A robot's head turns on a servo in the chest and nods on a second servo above it. This part links the two and closes the neck opening. Heights start at the lower servo's horn.

- Horn: 26 mm across, M2.5 threads on a 22 mm circle, four at 90°.
- Turntable bearing: the turning ring's top is at 7 mm, from 70 to 94 mm across, with four M4 threads on an 82 mm circle at 45°. Screw heads on the fixed ring round it reach 9.2 mm.
- Chest opening: about 149 × 145 mm at 18 mm.
- Nodding servo: axis at 121 mm; its case, 33.5 mm wide and 44 mm along the axis, hangs down to 76 mm. M2.5 threads in both sides, 20 and 36 mm below the axis, ±12 mm along it.
- A cable with a USB-C plug passes 26 mm behind the centre.
- Loads: 3.6 Nm; 100 N against the head.
- 5 a year.

Dish, column and cradle would be three machined parts. Printed in PA12 they are one, which suits five a year.

The head's weight must go to the bearing. So a land 92 mm across sits on the turning ring, 8.5 mm thick under four M4 screws, while a 3 mm floor only couples the horn. Floor and land are both too stiff to give, so they can't both seat hard, 7 mm apart in height. A print is true to some 0.2 mm, and servo and bearing add their own errors, so the screws would pull the difference into the servo's output bearing. The floor's underside therefore stands 0.5 mm above the horn, which leaves 0.3 mm for the errors of servo and bearing. Two heights are measured before the part goes on: the turning ring's top above the horn, nominally 7 mm, and the land above the floor's underside, nominally 6.5 mm. Shims as thick as their difference are laid on the horn, and the part is screwed down over them. The land stays inside the 94 mm race. Beyond it the dish lifts to 12 mm and clears the fixed screw heads by 2.8 mm. Its rim, 144 mm across, fills the opening without touching.

The column is 34 mm outside. Its 27.4 mm bore lets a driver and the screws down to the horn. A 100 N push about 105 mm above the dish gives some 5 MPa.

The cradle's 6 mm cheeks hold the servo from both sides with 0.1 mm of play each. A 14 mm hole in the dish passes the cable's plug.

The part in CadQuery (millimetres):

```python
"""Neck post. Collar, column and the cradle that holds the pitch servo by both sides. z = 0 lies on the yaw servo's horn, and its land on the bearing's inner ring."""

import cadquery as cq

NECK_Z = 1352
COLLAR_D = 144
COLLAR_Z = (1243, 1258)
CLEAR = {2: 2.4, 2.5: 2.9, 3: 3.4, 4: 4.5, 5: 5.5, 6: 6.6, 8: 9}
BEAM_Z = 1176
BEAM_T = 8
SERVO = (58.5, 33.5, 44, 13.75)  # neck servo, with case and horn of the XM540 size: length, width, height, end to axis
SERVO_HORN_T = 3
SERVO_PCD = 22
SERVO_SIDE = [(x, z) for x in (20, 36) for z in (-12, 12)]
POST_Z = BEAM_Z + BEAM_T + SERVO[2] + SERVO_HORN_T
POST_D, POST_BORE, POST_FLOOR, CRADLE_T, NECK_CABLE, NECK_CABLE_HOLE = 34, 27.4, 3.5, 6, (0, 26), 14
POST_GAP = 0.5  # between horn and floor; shims fill it, so that the land alone sets the height
CRADLE_Y = SERVO[1] / 2 + 0.1 + CRADLE_T
NECK_RING, NECK_RING_PCD, NECK_RING_LIFT = (70, 94, 120, 9), (82, 110), 45  # turntable bearing: bore, race, outside, height; its two screw circles
NECK_RING_Z = BEAM_Z + BEAM_T + NECK_RING_LIFT


def level(z):
    """A level workplane at this height."""
    return cq.Workplane("XY", origin=(0, 0, z))


shelf, land = NECK_Z - SERVO[0] + SERVO[3] - POST_Z, NECK_RING_Z + NECK_RING[3] - POST_Z
r, column, land_r, (low, high) = COLLAR_D / 2, POST_D / 2, NECK_RING[1] / 2 - 1, (z - POST_Z for z in COLLAR_Z)
dish = low + POST_FLOOR

post = (
    cq.Workplane("XZ")
    .polyline([(0, POST_GAP), (column, POST_GAP), (column, land), (land_r, land), (land_r, low), (r - 2, low), (r, low + 2), (r, high), (r - 3, high), (r - 3, dish + 3), (r - 8, dish),
               (column + 2, dish), (column, dish + 2.5), (column, shelf - 2 * CRADLE_T), (column + 3, shelf - CRADLE_T), (POST_BORE / 2, shelf - CRADLE_T),
               (POST_BORE / 2, POST_FLOOR), (0, POST_FLOOR)])
    .close()
    .revolve(360, (0, 0), (0, 1))
)

cradle_length = SERVO[2] - 4
cradle = (
    level(shelf - CRADLE_T)
    .box(cradle_length, 2 * CRADLE_Y, 30 + CRADLE_T, centered=(True, True, False))
    .cut(level(shelf).box(cradle_length, 2 * (CRADLE_Y - CRADLE_T), 30, centered=(True, True, False)))
)

bore = level(shelf).circle(POST_BORE / 2).extrude(-CRADLE_T)
horn_screws = level(POST_FLOOR).polarArray(SERVO_PCD / 2, 0, 360, 4).circle(CLEAR[2.5] / 2).extrude(-POST_FLOOR)
ring_screws = level(dish).polarArray(NECK_RING_PCD[0] / 2, 45, 360, 4).circle(CLEAR[4] / 2).extrude(land - dish)
side_screws = (
    cq.Workplane("XZ", origin=(0, CRADLE_Y, 0))
    .pushPoints([(x, NECK_Z - POST_Z - down) for down, x in SERVO_SIDE])
    .circle(CLEAR[2.5] / 2)
    .extrude(2 * CRADLE_Y)
)
cable = level(dish).center(*NECK_CABLE).circle(NECK_CABLE_HOLE / 2).extrude(land - dish)

result = post.union(cradle).cut(bore).cut(horn_screws).cut(ring_screws).cut(side_screws).cut(cable)
```
